The piston rod of a short, hard-working grab cylinder, 150 a year.

- The gland's guide, seal and wiper run on 50 mm.
- The piston is 40 mm long, plus a 20 mm spear on its back. It screws on with M30 x 2, and the 15 mm nearest the rod is a plain 32 mm seat. An O-ring 27 x 3 mm must seal there.
- With the cylinder fully in, its pins are 419.6 mm apart and the piston's back stands 84 mm from the base pin. The rod's outer end meets a flat on the rod eye, 37 mm from that eye's pin. The joint to the eye is permanent.
- Fully out, the pins are 593 mm apart.
- Thrust is 191 kN, pull 132 kN.
- The exposed length meets grit and flying rubble.

Length follows from the closed cylinder: 419.6 - 84 - 37 = 298.6 mm from the piston's back to the eye.

Buckling isn't the problem. Taken as a 50 mm bar over the full 593 mm between pins, it is too stocky for Euler's formula, whose 1.8 MN would mean 920 MPa. By Johnson's, with a yield of 650 MPa, it would hold 1.05 MN, over five times the thrust. The thin places are at the piston, where the thread's relief is 27 mm across: 132,000 / 573 = 230 MPa in pull. That, with impacts, asks for 42CrMo4. The rod is turned, then ground and hard chromed where the seals run.

The piston pulls up against an 8 mm shoulder, which takes the thrust so that the thread doesn't. The seat carries a groove 4 mm wide for the O-ring, and a 3 mm long chamfer leads the gland's seals on.

The eye end narrows over 13 mm to a 20 mm land. The land sets the length against the flat, and the cone leaves room for a deep weld: 132,000 N on 1,650 mm² is 80 MPa. The joint is preheated, and tempered after welding, as this steel hardens beside a weld.

The model, in build123d:

```python
"""Rod. z = 0 is the piston's back."""

from math import asin, atan2, cos, degrees, dist, hypot, radians, sin
from build123d import *

def polar(r, angle, at=(0, 0)):
    return at[0] + r * cos(radians(angle)), at[1] + r * sin(radians(angle))


def heading(a, b):
    return degrees(atan2(b[1] - a[1], b[0] - a[0]))


OPENING = 1400
HINGE_X, HINGE_Z = 275, 475
TUBE_AT = (124, 41)
TUBE_D = 80
SKIN_T, SKIN_SLOPE, SKIN_FLAT, SKIN_R, SKIN_TURN = 6, 17, 63, 189, 70.5
SKIN_START = polar(TUBE_D / 2, 90 - SKIN_SLOPE, TUBE_AT)
ROLL_AT = polar(SKIN_R, -90 - SKIN_SLOPE, polar(SKIN_FLAT, -SKIN_SLOPE, SKIN_START))
BLADE_WAY = -SKIN_SLOPE - SKIN_TURN
ROLL_END = polar(SKIN_R + SKIN_T, BLADE_WAY + 90, ROLL_AT)
TO_EDGE = (HINGE_Z + ROLL_END[1]) / -sin(radians(BLADE_WAY))
EDGE = polar(TO_EDGE, BLADE_WAY, ROLL_END)
LEVER_ARM = 150
LONG_ANGLE = 145
ROD_D = 50
EYE_FLAT = 37
ROD_LAND, ROD_BEVEL = 20, 13  # the groove of the weld to the rod eye
FLOOR = 84
SPEAR_L = 20
PISTON_L = 40
PISTON_THREAD = 30
PISTON_SEAT_D = 32
PISTON_SEAT = 15
ROD_ORING = (5, 4, 27.2)
RELIEF = 4
PIN_A, PIN_B = (HINGE_X, HINGE_Z), (-HINGE_X, HINGE_Z)


def swing(edge_x):
    """Degrees by which a shell closes to bring its edge to edge_x."""
    return heading((0, 0), EDGE) + 90 - degrees(asin((edge_x - HINGE_X) / hypot(*EDGE)))


def ram_length(angle):
    return dist(PIN_B, polar(LEVER_ARM, LONG_ANGLE - angle, PIN_A))


SWING_OPEN = swing(OPENING / 2)
ROD_L = ram_length(SWING_OPEN) - EYE_FLAT - FLOOR


def half_section(points):
    """The section of a turned piece from (diameter, z) points, to be revolved about Z."""
    with BuildSketch(Plane.XZ) as face:
        with BuildLine():
            Polyline([(d / 2, z) for d, z in points], close=True)
        make_face()
    return face.sketch


def groove(size, face_d, at=0):
    """Section points of a groove (start, width, root diameter) in a face, in rising z."""
    start, width, root = size
    return [(face_d, at + start), (root, at + start), (root, at + start + width), (face_d, at + start + width)]


PISTON_SCREWED = PISTON_L - PISTON_SEAT
ROD_SEAT_D = PISTON_SEAT_D - 0.05
ROD_END = 2 - SPEAR_L
ROD_SECTION = [
    (PISTON_THREAD - 3, ROD_END), (PISTON_THREAD, ROD_END + 1.5),
    (PISTON_THREAD, PISTON_SCREWED - RELIEF), (PISTON_THREAD - 3, PISTON_SCREWED - RELIEF), (PISTON_THREAD - 3, PISTON_SCREWED + 1),
    (ROD_SEAT_D - 1, PISTON_SCREWED + 1), (ROD_SEAT_D, PISTON_SCREWED + 2), *groove(ROD_ORING, ROD_SEAT_D, PISTON_SCREWED),
    (ROD_SEAT_D, PISTON_L), (ROD_D - 2, PISTON_L), (ROD_D, PISTON_L + 3), (ROD_D, ROD_L - ROD_BEVEL), (ROD_LAND, ROD_L),
]

with BuildPart() as rod:
    revolve(half_section([(0, ROD_END), *ROD_SECTION, (0, ROD_L)]), Axis.Z)

result = rod.part
```
